In a 200 A transfer switch the neutrals of utility, generator and load stay joined, and this bar joins them through three terminal lugs. From its middle, it rests on two insulators with M6 threads at x ±50 mm, 30 mm above the cabinet's back, and carries the lugs at x 0 and ±26 mm; each lug's foot is 24 mm along the bar and 21.5 mm across, is held by an M8 screw from behind, and must not turn when its cable screw is tightened with 23 N m. The cabinet's earthed side wall is at x 78.2 mm and must be cleared by 13 mm, the room reaches 40 °C, and 3,000 bars are needed a year.

A channel does two jobs: its floor carries current and its walls hold the lugs. The space between the walls is 22 mm, so a 21.5 mm lug has 0.5 mm of play and then bears on both walls. Against 23 N m, its 24 mm length meets them with about 23 / 0.024 = 960 N, and no extra locking piece is needed.

The section is 30 × 8 mm with floor and walls 4 mm thick, 152 mm² in all. Across a lug's 8.4 mm hole 118 mm² remains, so 200 A gives 1.7 A/mm², a moderate figure for copper at 40 °C.

The length of 120 mm leaves 10 mm beyond each insulator screw and 18.2 mm to the side wall, more than the 13 mm asked. The insulators' holes are 7 mm, which lets the M6 screws take up small errors in their spacing.

The bar is sawn from drawn copper channel and drilled, so only holes are machined. Silver plating keeps the contact faces good under the lugs.

CAD program (CadQuery, mm):

```python
"""Neutral bar. A channel, whose lips keep the lugs from turning."""

import cadquery as cq

BAR_T = 4
LUG_HOLE = 8.4
STUD_HOLE = 7
NEUTRAL_L = 120
NEUTRAL_LUG_PITCH = 26
NEUTRAL_POSTS = 100
NEUTRAL_CHANNEL = (30, 8)

wide, high = NEUTRAL_CHANNEL
channel = (
    cq.Workplane("XY")
    .box(NEUTRAL_L, wide, high, centered=(True, True, False))
    .cut(
        cq.Workplane("XY", origin=(0, 0, BAR_T))
        .box(NEUTRAL_L, wide - 2 * BAR_T, high, centered=(True, True, False))
    )
)
lug_holes = (
    cq.Workplane("XY")
    .rarray(NEUTRAL_LUG_PITCH, 1, 3, 1)
    .circle(LUG_HOLE / 2)
    .extrude(BAR_T)
)
stud_holes = (
    cq.Workplane("XY")
    .rarray(NEUTRAL_POSTS, 1, 2, 1)
    .circle(STUD_HOLE / 2)
    .extrude(BAR_T)
)

result = channel.cut(lug_holes).cut(stud_holes)
```
